Design the hub on which one tine of our scrap grab turns. Seven per grab, 210 a year.

Everything is measured from the middle of the hinge axis:

- Two lugs flank the hub, with their faces 110 mm to each side.
- Two flanged bronze bushes go in from the ends. Each needs an 85 mm seat, 70 mm long. The flange is 105 mm across and 3 mm thick, and takes side thrust against the lug.
- The tine's side walls join the hub between 62 and 89 mm to each side.
- The 70 mm pin brings grease to the space between the bushes.
- The body's shell is 180 mm from the axis.

When the grab is dropped on one tooth, the hinge carries 410 kN. Both bushes must stay in line, although the side walls are joined on with heavy heat.

The hub is a thick tube of S355, which welds well to the tine's plates.

Its length is 212 mm. With two 3 mm flanges that makes 218 mm between lugs 220 mm apart, so 2 mm of side play remains.

The bore is 85 mm right through. One straight bore seats both bushes, and the 72 mm left between them becomes the grease chamber. The side walls stand over the bushes, so the load passes almost straight from wall to bush. At 410 kN the seats bear 410,000 / (2 × 85 × 70) = 34 MPa.

The outside is 146 mm, a wall of 30.5 mm. Welding still draws the bore in, so it is bored in one chucking first and reamed through after welding. That makes the end faces wider than the 105 mm flanges, which they back right out to the rim. A 1 mm chamfer leads the bushes in.

CAD program (OpenSCAD, mm):

```openscad
// Hinge tube. z runs along the hinge axis from one end face; the middle, from which the brief measures, is at z = 106.

$fn = 180;

tube_d = 146;
tube_l = 212;
hinge_bush = [70, 85, 70];

// A turned ring's outline (radius, z), ready to revolve about Z.
module ring_section(bore, outside, z0, z1, edge) {
    a = bore / 2;
    b = outside / 2;
    polygon([
        [a + edge, z0], [b - edge, z0],
        [b, z0 + edge], [b, z1 - edge],
        [b - edge, z1], [a + edge, z1],
        [a, z1 - edge], [a, z0 + edge]
    ]);
}

rotate_extrude()
    ring_section(hinge_bush[1], tube_d, 0, tube_l, 1);
```
